Free-running wheel for a pool robot; all four corners use the same one, 80,000 a year.

- Datum: end face of the chassis boss, on the axle's axis; outward is positive.
- Axle: 10 mm, 61 mm above the floor. The boss is 16 mm across.
- Bush: a sleeve from 2.3 to 24.3 mm, pressed in. It widens from 16.05 mm across at its inner end to 16.5 mm at its outer end. Two ears at its outer end, 24.6 x 8.8 mm overall, start at 21.5 and must stop it turning in the wheel.
- Retainer on the axle's end: inner face at 24.7 mm.
- The wheel must stop against the boss even if the bush comes loose.
- The robot's flank reaches 4 mm outward. Outside, there is room to 60 mm.
- Load: 28 N, when the robot is set down full of water.
- It must grip wet tiles and liner, drain at once, and stand chlorine.

Axle height fixes the diameter at 122 mm. The load is small, so I mould a thin dish in PP, which is light and indifferent to chlorine. It is open on the inner side, drains freely and comes from a two-plate mould without slides.

The rim is 36 mm wide and starts 7 mm from the boss face, clear of the flank. Five raised spokes run out over the dish and end as lugs. Five more lugs stand between them, which makes ten for grip. Their crowns taper from a radius of 61 mm at the inner end to 60.4 mm at the outer, so that they leave the mould. The smooth ring at the rim's inner edge, 1.8 mm wide, is only 60 mm in radius: with crowns even 0.2 mm lower than the ring, the wheel would roll on the ring and the lugs wouldn't touch a hard tile. Between two lugs the wheel settles by 0.7 mm, which still keeps the ring 0.3 mm off the tile. Spokes and lugs are cored from behind to keep the walls thin. Cores that stopped at the rim's bore would leave 4.3 to 4.5 mm under the lugs' crowns, against 2.3 mm between the lugs, and the crowns would sink. So the lugs' cores reach out to a radius of 58.2 mm and narrow inward by the usual draft, which leaves about 2.7 mm. They start at the rim's open edge, or they would catch behind the rim's bore.

The hub reaches in to 0.5 mm from the boss. A lip 1.5 mm thick with an 11.5 mm hole closes its inner end. It passes the axle but not the boss, so the wheel stops there whatever the bush does. The bore is 16 mm with a slight draft, and a slot 25 x 9 mm takes the bush's ears.

Small studs, eyelets and one socket complete the dish.

The part in CadQuery (millimetres):

```python
"""Wheel. Z points outward along the axle; Z = 0 is the rim's inner edge, 7 mm outward of the boss's end face.

WHEEL_X and AXLE_BOSS_X are measured from the middle of the robot."""

import math
import cadquery as cq

DRAFT = 0.7
WHEEL_R = 61
WHEEL_X = 152
WHEEL_W = 36
AXLE_BOSS_X = 145
SPOKES, HUB_FACE, BUSH_R = 5, 17.5, 8
HUB_FOOT, HUB_LIP, HUB_LIP_BORE = AXLE_BOSS_X + 0.5 - WHEEL_X, 1.5, 11.5  # the hub's lip stops the wheel on the chassis's boss


def lean(height, angle=DRAFT):
    return abs(height) * math.tan(math.radians(angle))


def polar(radius, angle):
    return radius * math.cos(math.radians(angle)), radius * math.sin(math.radians(angle))


def outline(points, plane="XY", origin=(0, 0, 0)):
    """A closed wire through corners (u, v), or (u, v, radius) where they are rounded."""
    spots = [cq.Vector(p[0], p[1]) for p in points]
    ends = []
    for k, p in enumerate(points):
        spot, radius = spots[k], p[2] if len(p) > 2 else 0
        back = (spots[k - 1] - spot).normalized()
        on = (spots[(k + 1) % len(spots)] - spot).normalized()
        half = back.getAngle(on) / 2
        reach = radius / math.tan(half)
        middle = spot + (back + on).normalized() * (radius / math.sin(half) - radius)
        ends.append((spot + back * reach, middle, spot + on * reach, radius))
    wire = cq.Workplane(plane, origin=origin).moveTo(ends[-1][2].x, ends[-1][2].y)
    for a, middle, b, radius in ends:
        wire = wire.lineTo(a.x, a.y)
        if radius:
            wire = wire.threePointArc((middle.x, middle.y), (b.x, b.y))
    return wire.close()


def oblong(u0, u1, v0, v1, radius=0):
    return [(u0, v0, radius), (u1, v0, radius), (u1, v1, radius), (u0, v1, radius)]


def peg(d, start, end, at=(0, 0), draft=DRAFT):
    """A round boss or core pin, d across at start; it narrows toward end."""
    return cq.Workplane(obj=cq.Solid.makeCone(d / 2, d / 2 - lean(end - start, draft), end - start, cq.Vector(*at, start)))


def turned(points):
    """A section (r, z) revolved about Z."""
    return outline(points, "XZ").revolve(360, (0, 0, 0), (0, 1, 0))


def around(body, count=SPOKES, start=0):
    """Copies of a body, evenly spaced about Z."""
    ring = body.rotate((0, 0, 0), (0, 0, 1), start)
    for k in range(1, count):
        ring = ring.union(body.rotate((0, 0, 0), (0, 0, 1), start + k * 360 / count))
    return ring


STUD_R, EYELET_R, SOCKET_ANGLE = 30.5, 45, 90 / SPOKES


def dish(rise):
    """The middle of the wheel's dished face, raised by rise."""
    return [(0, HUB_FACE - 3.2 + rise), (14, HUB_FACE - 3.2 + rise)]


def rays(half, inner, count, start=0):
    """The widths of the lugs or spokes: they narrow toward the wheel's outer face."""
    side = [(half + 1.2, -1), (half - 0.6, WHEEL_W - 1.6), (half - 2.8, WHEEL_W + 1)]
    ray = (
        cq.Workplane("YZ", origin=(inner, 0, 0))
        .polyline(side + [(-u, v) for u, v in reversed(side)])
        .close()
        .extrude(WHEEL_R + 2 - inner)
    )
    return around(ray, count, start)


def spoke_band(low, high):
    """A slab that follows the spokes' sloping face, from low to high above it."""
    inner, outer = HUB_FACE - 0.7, WHEEL_W - 3.5
    return (
        cq.Workplane("XZ")
        .polyline([(13, inner + low), (50, outer + low), (50, outer + high), (13, inner + high)])
        .close()
        .extrude(10, both=True)
    )


r, w, tread = WHEEL_R, WHEEL_W, WHEEL_R - 2.2
bore, crown = tread - 2.3, [(r - 0.6, w, 4.5), (r, 1), (45, 1)]  # the wheel rolls on the lugs' crowns

lugs = rays(8.6, 40, SPOKES, 180 / SPOKES).intersect(turned([(47.5, 22), (50, w, 1), *crown]))
spokes = rays(8.6, 4, SPOKES).intersect(
    turned([(13, 1), (13, HUB_FACE - 0.7), (50, w - 3.5, 2), (51.5, w, 1), *crown[:-1]])
)
frame = (
    outline(oblong(24, 46.5, -5.3, 5.3, 2), "XY", (0, 0, 19))
    .extrude(w - 19, taper=1)
    .intersect(spoke_band(-1, 1.1))
)
pocket = (
    outline(oblong(-3.2, 3.2, 26.3, 44.2, 1), "YX", (0, 0, w))
    .extrude(w - 19, taper=1)
    .intersect(spoke_band(-0.5, 20))
)

# the wheel's outside
outside = (
    turned([*dish(0), (tread - 0.5, w - 3, 5), (tread, 1.8), (r - 1, 1.8), (r - 1, 0), (0, 0)])  # its ring stays off the floor
    .union(peg(30, 10, HUB_FACE, draft=1))
    .union(turned([(13.2, HUB_FACE - 1), (13.6, HUB_FACE + 1.4, 0.5), (15.2, HUB_FACE + 1.4, 0.5), (15.8, HUB_FACE - 2.5)]))  # a rim round the hub
    .union(lugs)
    .union(spokes)
    .union(around(frame))
    .cut(around(pocket))
    .union(around(peg(3, 22, 25.2, (STUD_R, 0), 2)))
    .cut(outline(oblong(-12.5, 12.5, -4.5, 4.5, 2), "XY", (0, 0, HUB_FACE - 3)).extrude(3))  # keyway for the bush's ears
)

# from the rim's open edge, so that they draw out past its bore
lug_cores = rays(6, 40, 2 * SPOKES).intersect(
    turned([(52, 0), (52, 20), (53.2, w - 2.8), (tread - 0.6 - lean(w - 2.8), w - 2.8, 1.8), (tread - 0.6, 0)])
)
spoke_cores = rays(5.8, 15, SPOKES).intersect(
    turned([(20, 10), (20.2, HUB_FACE + 0.1), (54, w - 5), (54.5, 10)])
)
eyelet = turned([(1.5, 21.5), (2.7, 21.5), (2.8, 28), (1.4, 28)]).translate((EYELET_R, 0, 0))

# the room in it
room = (
    turned([*dish(-2.7), (bore - 0.3, w - 6.5, 2), (bore, 0), (0, 0)])
    .union(lug_cores)
    .union(spoke_cores)
    .cut(peg(5, 6, w, polar(bore - 1.8, SOCKET_ANGLE), -DRAFT))  # socket inside the rim
    .union(peg(2.8, 6, 14, polar(bore - 1.8, SOCKET_ANGLE)))
    .cut(around(eyelet, SPOKES, 180 / SPOKES))  # eyelets inside the dish
)

result = (
    outside.cut(room)
    .union(peg(2 * BUSH_R + 5, HUB_FOOT, 13, draft=-DRAFT))  # hub
    .cut(peg(2 * BUSH_R, HUB_FOOT + HUB_LIP, HUB_FACE, draft=-0.6))
    .cut(peg(HUB_LIP_BORE, HUB_FOOT, HUB_FOOT + HUB_LIP, draft=-1))
)
```
